- Carries a suction cup in and out by 10 mm, and leads vacuum to it from the rear of the cylinder.
- Datum: front end of the piston, z = 0, forward positive, at home.
- Piston: M6x0.75 female thread from z = -14 to -4.5, then a plain 6 mm bore to z = 0, its edge broken to 6.6 mm.
- Cushion washer: 7.5 mm bore, 1.5 mm thick, gripping the rod ahead of the piston.
- Fixed tail seal: O-ring of 5 mm bore in a groove from z = -17.5 to -15.9, within a 5.3 mm pocket whose floor is at z = -31.
- Fixed guide bush: z = 11.5 to 18.5, bore 8 mm with two flats 7 mm apart.
- Cup stem: male M5 reaching 8.5 mm in, with its washer seated at z = 21.
- Loads: 189 N of push, 2.9 N across the cup, 59 N mm of twist.
- Vacuum passage at least 2 mm. 5,000 a year.

The tail decides the bore: 5 mm outside with a 3.2 mm passage leaves 0.9 mm of wall and stays well above the 2 mm asked. The tail ends at z = -30.5 with a 0.9 mm taper for the seal. After the 10 mm stroke its full diameter still reaches 2.1 mm behind the groove.

Push enters at a shoulder at z = 0, not through the M6 thread. The shoulder bears on about 12 mm², or 189 / 12 = 16 MPa. A 5.97 mm pilot behind it centres the piston.

The front runs at 7.93 mm with flats 6.9 mm across. They go from the shoulder to the end, so they hold the angle over the whole stroke and take a 7 mm spanner when the stem is changed. Beside the M5 thread they leave 0.95 mm of wall.

Stainless 303 cuts cleanly in these long small bores and resists damp air. The rod is turned, the flats are milled, and the running rounds are ground.

The model, in CadQuery:

```python
"""Rod, built forward from the end of its tail; the brief's z = 0 is the shoulder, at z = 30.5 here."""

from math import radians, tan
import cadquery as cq

EDGE = 0.3  # lead-ins and broken edges
DRILL_POINT = 140
M5 = 5
M5_PITCH = 0.8
M5_DRILL = M5 - M5_PITCH
M5_MOUTH = 5.5
THREAD_LEAD = 0.5
BUSH_BORE = 8
BUSH_FLATS = 7
SLEEVE_END = 20
RECESS_L = 6
PISTON_THREAD = 6
ROD_L = 51.5
ROD_PLAY = 0.07  # pressing closes the bush by about 0.03 of this
ROD_D = BUSH_BORE - ROD_PLAY
FLATS_PLAY = 0.1  # the milled flats scatter more than the ground round
ROD_FLATS = BUSH_FLATS - FLATS_PLAY  # they run in the bush, and take a 7 mm spanner with the rod drawn out
ROD_WAY = 3.2
ROD_THREAD_L = 11.5
ROD_DRILL_L = 17  # stops short of the shoulder
TAIL_D = 5
TAIL_L = 16.5
TAIL_LEAD = 0.9
ROD_RELIEF_Z = TAIL_L + 9
ROD_RELIEF_D = 4.9
ROD_RELIEF_W = 1.5
ROD_PILOT_D = PISTON_THREAD - 0.03
ROD_SHOULDER = TAIL_L + SLEEVE_END - RECESS_L


def point_length(d):
    """Length of a drill's point."""
    return d / 2 / tan(radians(DRILL_POINT / 2))


def half_section(*corners):
    """Sketch to revolve about Z, through corners (diameter, z)."""
    return cq.Workplane("XZ").polyline([(d / 2, z) for d, z in corners]).close()


# Tail with its seal lead-in, piston thread, relief, piston seat and running diameter
rod = half_section(
    (0, 0), (TAIL_D - 2 * EDGE, 0), (TAIL_D, TAIL_LEAD), (TAIL_D, TAIL_L),
    (PISTON_THREAD, TAIL_L + THREAD_LEAD), (PISTON_THREAD, ROD_RELIEF_Z),
    (ROD_RELIEF_D, ROD_RELIEF_Z), (ROD_RELIEF_D, ROD_RELIEF_Z + ROD_RELIEF_W),
    (ROD_PILOT_D, ROD_RELIEF_Z + ROD_RELIEF_W), (ROD_PILOT_D, ROD_SHOULDER),
    (ROD_D, ROD_SHOULDER), (ROD_D, ROD_L - EDGE), (ROD_D - 2 * EDGE, ROD_L), (0, ROD_L),
).revolve(360, (0, 0, 0), (0, 1, 0))

# Flats, wider apart than the tail is thick
rod = rod.intersect(
    cq.Workplane("XY").rect(ROD_FLATS, 2 * ROD_D).extrude(ROD_L)
)

# Air way, opening into the countersunk M5 hole
drill_end = ROD_L - ROD_DRILL_L
thread_end = ROD_L - ROD_THREAD_L
bore = half_section(
    (0, 0), (ROD_WAY + 2 * EDGE, 0), (ROD_WAY, EDGE),
    (ROD_WAY, drill_end - point_length(M5_DRILL) + point_length(ROD_WAY)),
    (M5_DRILL, drill_end), (M5_DRILL, thread_end),
    (M5, thread_end), (M5, ROD_L - (M5_MOUTH - M5) / 2),
    (M5_MOUTH, ROD_L), (0, ROD_L),
).revolve(360, (0, 0, 0), (0, 1, 0))

result = rod.cut(bore)
```
